This housing turns on a robot's elbow axis and carries the forearm and four motors. Datum: the elbow axis is y (left), x points forward, z up.

- Elbow reducer: 272 mm pilot, face at y = 207, 24 M12 on a 298 mm circle.
- Elbow motor: 114.3 mm pilot, face at y = 35 looking right, M12 on a 141.4 mm square.
- Forearm: axis along x at z = 225, 150 mm spigot, face at x = 250, twelve M10 on a 216 mm circle.
- Three wrist motors: 110 mm pilots, faces at x = 130 looking back, M8 on 102.6 mm squares. Their axes lie 96 mm from the forearm's, at 45, 135 and 225 degrees from +y towards +z.
- Their gears run in grease from x = 156 to 222. A 35 x 11 mm bearing sits on the forearm's axis from x = 139.
- The wrist motors' leads, an air hose and a tool lead enter in front, below the forearm. The motor leads leave through a window on the right; the hose and the tool lead end there at a service plate, 84 x 104 mm, on four M6.
- Range: -80 to 200 degrees. Just past each end, a horn on the housing's left meets a buffer on the lower arm, 205 mm from the elbow axis at y = 180.
- Torque: 3,800 N m steady, 10,500 peak.
- 3,000 a year, for dusty halls.

Seats face four ways round closed rooms, so I cast the housing in ductile iron, in sand. One core forms the reducer's room, one the gearbox and one the cable room in the chin below. Side cores shape the undercut outside. All seats are then machined from four sides.

The gearbox is 274 by 277 mm with 13 mm walls. At 10,500 N m it sees about 10.5 × 10⁶ / 1.14 × 10⁶ = 9 MPa, so stiffness and threads set the walls.

The front wall is 24 mm thick. The forearm's M10 holes are drilled 18.5 mm deep and stay blind, so no grease leaks along the screws.

Each wrist motor gets three screws. The fourth would lie 23.5 mm from the forearm's axis and leave only 2 mm of wall beside the bearing seat.

An O-ring groove surrounds the forearm's spigot.

CAD program (FreeCAD, mm):

```python
"""Elbow casing."""

import FreeCAD as App
import Part
from FreeCAD import Vector
import math

WAYS = {"X": Vector(1, 0, 0), "Y": Vector(0, 1, 0)}
PITCH = {3: 0.5, 4: 0.7, 5: 0.8, 6: 1, 8: 1.25, 10: 1.5, 12: 1.75, 16: 2, 20: 2.5, 24: 1.5}  # ISO 261: coarse, but for the M24 of a pipe plug
DOWEL = dict(d=10, hole=11)  # slotted spring pin ISO 8752, as fitted


def spot(axis, level, u, v):
    """The point at a level along an axis; u and v are the other two coordinates, in x, y, z order."""
    return Vector(level, u, v) if axis == "X" else Vector(u, level, v)


def polar(r, angle, centre=(0, 0)):
    return centre[0] + r * math.cos(math.radians(angle)), centre[1] + r * math.sin(math.radians(angle))


def circle(r, count, first=0, centre=(0, 0)):
    return [polar(r, first + 360 * k / count, centre) for k in range(count)]


def corners(u, v, centre=(0, 0)):
    return [(centre[0] + i * u, centre[1] + k * v) for i, k in ((1, 1), (-1, 1), (-1, -1), (1, -1))]


def oblong(u0, u1, v0, v1, radius=0):
    return [(u0, v0, radius), (u1, v0, radius), (u1, v1, radius), (u0, v1, radius)]


def drilled(way, level, points, d, depth, core=0):
    """Holes that open toward way."""
    return way, level, points, d, depth, core


def reamed(way, level, points, d, depth):
    return drilled(way, level, points, d, depth)


def dowelled(way, level, *points):
    """Holes for the dowels that clock a bolted joint"""
    return reamed(way, level, points, DOWEL["d"], DOWEL["hole"])


def zero_mark(way, level, point):
    """Each axis has one on both its links. At its zero a gauge with two pins enters both, and the encoder is set"""
    # The tool starts 1 mm outside, as the link may be round there
    outside = level + (1 if way[0] == "+" else -1)
    return reamed(way, outside, [point], 6, 6 + 1)


def mirrored(*points):
    return [(u, -v) for u, v in points]


def tapped(way, level, points, d, depth, core=None):
    """Threads; core is the depth of the tap drill, and equals depth where they go through."""
    return drilled(way, level, points, d, depth, core or depth + 3 * PITCH[d])


ELBOW_RISE = 225
RANGE = {"J3": (-80, 200)}
PRESS = 0.006  # bearing seats, k5
LEAD = 1  # lead-in chamfer
GROOVE_DEPTH = 2
GROOVE_WIDTH = 3.4
MAIN = dict(side=174, pilot=114.3, bolts=70.7)
SMALL = dict(pilot=110, bolts=51.3)
REDUCER = {
    "J3": dict(flange=(-38, -16), pilot=136, pilot_end=-56, bolts=circle(149, 24), face=245, pin=polar(149, 97.5)),
}
J3_STOP = dict(at=-94, half=9, horn=236, horn_y=194)
GEARBOX = dict(back=130, front=250, half=137, low=88, top=365, corner=24, wall=13, end=20, face=24, mouth=150, seal=84.5)
GEARBOX_SIDE = dict(high=6, ports=[(190, 320), (190, 135)], boss=18, rib=8, pad=oblong(142, 238, 186, 264, 12), threads=[(160, 225), (220, 225)])
CHIN = dict(y=(-112, 150), window=(130, 32), window_size=(34, 72), outline=[(138, 100), (138, 84), (100, 84), (100, -95, 15), (168, -125, 20), (246, -62, 25), (246, 100)],
            room=[(113, 72, 8), (113, -86, 8), (166, -109, 10), (232, -56, 12), (232, 72, 8)], pad=oblong(-100, 46, -54, 80, 8), duct=oblong(-90, -2, -20, 44, 16),
            clamp=(25, 12), clip=(-44, 66), bosses=[(134, -54), (134, -86)], boss=11, boss_face=-117)
J3_HOUSING = dict(r=166, flange=168, motor=35, wall=26)
WRIST_GEARS = dict(module=2, pinion=32, wheel=64)
WRIST_CENTRES = WRIST_GEARS["module"] * (WRIST_GEARS["pinion"] + WRIST_GEARS["wheel"]) / 2
WRIST_MOTORS = {name: polar(WRIST_CENTRES, angle, (0, ELBOW_RISE)) for name, angle in (("J4", 45), ("J5", 135), ("J6", 225))}
MOTOR_PAD = [(-133, 92, 20), (-3, 92, 14), (-3, 204, 6), (22, 204, 6), (22, 228, 6), (133, 228, 14), (133, 358, 20), (-133, 358, 20)]
WRIST_MOTOR_SCREWS = [p for at in WRIST_MOTORS.values() for p in corners(SMALL["bolts"], SMALL["bolts"], at) if math.dist(p, (0, ELBOW_RISE)) > SMALL["bolts"]]
SERVICE = dict(at=(192, 0), half=(42, 52), face=-120, window=(26, 36), screws=corners(34, 44))
FOREARM = dict(bolts=circle(108, 12, 15))
FOREARM_PIN = polar(108, 90)
BEARINGS = {"6202": (15, 35, 11)}  # ISO 15
SEAT = {"6202": BEARINGS["6202"][1] + 2 * PRESS}  # H7: it slides into the casing
SHAFTS = {"J6 shaft": dict(start=139)}
CLAMP = dict(screws=(-49, 49))
OUTRIGGER = dict(x=(195, 242), z=(165, 295), y=142, screws=[(212, 235), (212, 278)])


def rim(points, place):
    """A closed wire through corners (u, v) or (u, v, radius); place turns u and v into a point."""
    at, runs = [place(*p[:2]) for p in points], []
    for k, p in enumerate(points):
        here, radius = at[k], p[2] if len(p) > 2 else 0
        if not radius:
            runs.append([here])
            continue
        back, on = (at[k - 1] - here).normalize(), (at[(k + 1) % len(at)] - here).normalize()
        half = back.getAngle(on) / 2
        leg, crown = radius / math.tan(half), radius / math.sin(half) - radius
        runs.append([here + back * leg, here + (back + on).normalize() * crown, here + on * leg])
    edges = []
    for run, after in zip(runs, runs[1:] + runs[:1]):
        if len(run) == 3:
            edges.append(Part.Arc(*run).toShape())
        if (after[0] - run[-1]).Length > 1e-6:
            edges.append(Part.LineSegment(run[-1], after[0]).toShape())
    return Part.Wire(edges)


def outline_wire(axis, level, outline):
    return rim(outline, lambda u, v: spot(axis, level, u, v))


def pad(axis, outline, start, end, draft=0, edge=0):
    """Extrudes an outline along an axis. An oblong can narrow by draft; edge rounds the far rim, or (near, far) both."""
    wire = outline_wire(axis, start, outline)
    if draft:
        inset = abs(end - start) * math.tan(math.radians(draft))
        (u0, v0, radius), (u1, v1, _) = outline[0], outline[2]
        top = oblong(u0 + inset, u1 - inset, v0 + inset, v1 - inset, max(radius - inset, 0))
        return Part.makeLoft([wire, outline_wire(axis, end, top)], True, True)
    way = WAYS[axis] * math.copysign(1, end - start)
    body = Part.Face(wire).extrude(way * abs(end - start))
    for k, radius in zip((0, -1), edge if isinstance(edge, tuple) else (0, edge)):
        if radius:
            faces = sorted(body.Faces, key=lambda f: f.CenterOfMass.dot(way))
            body = body.makeFillet(radius, faces[k].Edges)
    return body


def turn(axis, profile, at=(0, 0)):
    """Revolves a profile of (radius, level) about an axis through at."""
    face = Part.Face(rim(profile, lambda r, level: spot(axis, level, at[0] - r, at[1])))
    return face.revolve(spot(axis, 0, *at), WAYS[axis], 360)


def disc(axis, r, start, end, at=(0, 0), draft=0):
    top = r - abs(end - start) * math.tan(math.radians(draft))
    return turn(axis, [(0, start), (r, start), (top, end), (0, end)], at)


def ring(axis, inner, outer, start, end, at=(0, 0)):
    return turn(axis, [(inner, start), (outer, start), (outer, end), (inner, end)], at)


def bore(axis, d, mouth, floor, at=(0, 0), lead=LEAD):
    """A machined seat with a lead-in."""
    inward = math.copysign(1, floor - mouth)
    return turn(axis, [(0, mouth), (d / 2 + lead, mouth), (d / 2, mouth + inward * lead), (d / 2, floor), (0, floor)], at)


def drill(*groups):
    tools = []
    for way, level, points, d, depth, core in groups:
        inward = -1 if way[0] == "+" else 1
        steps = [(d / 2, depth)]
        if core > depth:
            steps.append(((d - PITCH[d]) / 2, core))
        profile = [(0, level)]
        for r, deep in steps:
            profile += [(r, profile[-1][1]), (r, level + inward * deep)]
        profile.append((0, profile[-1][1]))
        tools += [turn(way[-1], profile, p) for p in points]
    return tools


def shifted(points, by):
    return [(p[0] + by[0], p[1] + by[1], *p[2:]) for p in points]


def centred(u, v, radius=0, at=(0, 0)):
    return shifted(oblong(-u / 2, u / 2, -v / 2, v / 2, radius), at)


def seat_of(joint):
    """Where a reducer's flange bears on its housing, along the joint's axis."""
    return REDUCER[joint]["face"] + REDUCER[joint]["flange"][0]


def pilot_floor(joint):
    return REDUCER[joint]["face"] + REDUCER[joint]["pilot_end"] - 2


def sector(inner, outer, angle, half, centre=(0, 0), radius=6):
    return [(*polar(r, angle + side * half, centre), radius) for r, side in ((inner, -1), (outer, -1), (outer, 1), (inner, 1))]


FOREARM_AXIS = (0, ELBOW_RISE)
GEARBOX_FACE = -GEARBOX["half"] - GEARBOX_SIDE["high"]
J3_HORN = (J3_STOP["at"] + 180 - sum(RANGE["J3"]) / 2, 180 - (RANGE["J3"][1] - RANGE["J3"][0]) / 2 - J3_STOP["half"] - 5.5)  # its middle and half its angle
ELBOW_HOLES = {
    "reducer": tapped("+Y", seat_of("J3"), REDUCER["J3"]["bolts"], 12, 26),
    "J3 motor": tapped("-Y", J3_HOUSING["motor"], corners(MAIN["bolts"], MAIN["bolts"]), 12, 23),
    "wrist motors": tapped("-X", GEARBOX["back"], WRIST_MOTOR_SCREWS, 8, 13, 15),
    "forearm": tapped("+X", GEARBOX["front"], shifted(FOREARM["bolts"], FOREARM_AXIS), 10, 16, 18.5),
    "clamp": tapped("+X", GEARBOX["front"], [(CHIN["clamp"][0], CHIN["clamp"][1] + off) for off in CLAMP["screws"]], 8, 11),
    "clip": tapped("+X", GEARBOX["front"], [CHIN["clip"]], 10, 13),
    "chin bosses": tapped("-Y", CHIN["boss_face"], CHIN["bosses"], 8, 10),
    "side pad": tapped("-Y", GEARBOX_FACE, GEARBOX_SIDE["threads"], 10, 11, 13.5),
    "service": tapped("-Y", SERVICE["face"], shifted(SERVICE["screws"], SERVICE["at"]), 6, 12),
    "outrigger": tapped("+Y", OUTRIGGER["y"], OUTRIGGER["screws"], 8, 11, 13),
    "J3 grease": tapped("-Y", 128, [polar(118, a) for a in (180, 270)], 10, 14, 14),
    "gearbox grease": tapped("-Y", GEARBOX_FACE, GEARBOX_SIDE["ports"], 10, GEARBOX["wall"] + GEARBOX_SIDE["high"], GEARBOX["wall"] + GEARBOX_SIDE["high"]),
    "case dowel": dowelled("+Y", seat_of("J3"), *mirrored(REDUCER["J3"]["pin"])),
    "forearm dowel": dowelled("+X", GEARBOX["front"], *shifted([FOREARM_PIN], FOREARM_AXIS)),
    "J3 zero": zero_mark("-X", -J3_HOUSING["r"], (190, 0)),
}


def elbow_casting():
    g, seat, pilot, motor = GEARBOX, seat_of("J3"), REDUCER["J3"]["pilot"], J3_HOUSING["motor"]
    r, flange = J3_HOUSING["r"], J3_HOUSING["flange"]
    back, front, half = g["back"], g["front"], g["half"]
    bodies = [
        turn("Y", [(0, motor + 5), (84, motor + 5), (88, 100, 20), (104, 128, 5), (146, 128, 14), (150, flange, 4), (r, flange, 5), (r, seat), (0, seat)]),
        pad("Y", centred(MAIN["side"] + 4, MAIN["side"] + 4, 18), motor, motor + 32, edge=5),
        pad("X", oblong(-half, half, g["low"], g["top"], g["corner"]), back + 4, front),
        pad("X", MOTOR_PAD, back + 5, back),
        pad("Y", CHIN["outline"], *CHIN["y"], edge=(10, 10)),
        pad("Y", [(20, 100), (20, 158), (back + 10, 190), (back + 50, 160), (front - 14, 150, 20), (front - 14, -20, 30), (110, -100)], half - 2, half + 22, edge=6),
        pad("Y", oblong(60, 110, -12, 12), motor + 20, 135),
        pad("Y", sector(160, J3_STOP["horn"], *J3_HORN), half + 10, J3_STOP["horn_y"], edge=3),
    ]
    # On the right side: a pad for the user's fittings, a rib between the bosses of the two grease ports, and two bosses on the chin
    side = GEARBOX_SIDE
    (x, high), (_, low) = side["ports"]
    bodies.append(pad("Y", side["pad"], 1 - half, GEARBOX_FACE, draft=10))
    bodies.append(pad("Y", oblong(x - side["rib"], x + side["rib"], low, high), 1 - half, GEARBOX_FACE + 2, draft=10))
    for at in side["ports"]:
        bodies.append(disc("Y", side["boss"], 1 - half, GEARBOX_FACE, at, draft=10))
    for at in CHIN["bosses"]:
        bodies.append(disc("Y", CHIN["boss"] + 1, CHIN["y"][0] + 1, CHIN["boss_face"], at, draft=10))
    # Pads for the harness clamp, the service plate and the harness outrigger
    bodies += [
        pad("X", CHIN["pad"], front - 10, front),
        pad("Y", centred(2 * SERVICE["half"][0], 2 * SERVICE["half"][1], 8, SERVICE["at"]), CHIN["y"][0] + 5, SERVICE["face"]),
        pad("Y", oblong(*OUTRIGGER["x"], OUTRIGGER["z"][0] + 50, OUTRIGGER["z"][1], 6), half - 2, OUTRIGGER["y"]),
    ]
    casting = bodies[0]
    for body in bodies[1:]:
        casting = casting.fuse(body).removeSplitter()

    # Cored rooms
    wall, end = g["wall"], g["end"]
    rooms = [
        turn("Y", [(0, motor), (52, motor), (52, motor + 20), (72, motor + 36, 8), (76, 108, 20), (96, 142, 8), (pilot - 3.5, 142, 6), (pilot - 3.5, seat), (0, seat)]),
        pad("X", oblong(wall - half, half - wall, g["low"] + wall, g["top"] - wall, g["corner"] - 10), back + end, front - g["face"]),
        pad("Y", CHIN["room"], CHIN["y"][0] + wall, 114),
        pad("Y", centred(2 * SERVICE["window"][0], 2 * SERVICE["window"][1], 10, SERVICE["at"]), SERVICE["face"], 0),
        pad("Y", centred(*CHIN["window_size"], 10, CHIN["window"]), CHIN["y"][0], 0),
        pad("X", CHIN["duct"], front, front - 30),
    ]
    for at in WRIST_MOTORS.values():
        rooms.append(disc("X", SMALL["pilot"] / 2 - 5, back, back + end + 1, at))

    # Machined seats
    shaft_start = SHAFTS["J6 shaft"]["start"]
    seats = [
        bore("Y", 2 * pilot, seat, pilot_floor("J3")),
        bore("Y", MAIN["pilot"], motor, motor + J3_HOUSING["wall"]),
        bore("X", g["mouth"], front, front - g["face"], FOREARM_AXIS),
        ring("X", g["seal"], g["seal"] + GROOVE_WIDTH, front - GROOVE_DEPTH, front, FOREARM_AXIS),
        bore("X", SEAT["6202"], back + end, shaft_start, FOREARM_AXIS, lead=0.4),
        disc("X", 14, back + end, shaft_start - 2, FOREARM_AXIS),
    ]
    for at in WRIST_MOTORS.values():
        seats.append(bore("X", SMALL["pilot"], back, back + 11, at))
    for tool in rooms + seats:
        casting = casting.cut(tool)
    return casting.removeSplitter()


result = elbow_casting().cut(drill(*ELBOW_HOLES.values())).removeSplitter()
Part.show(result)
```
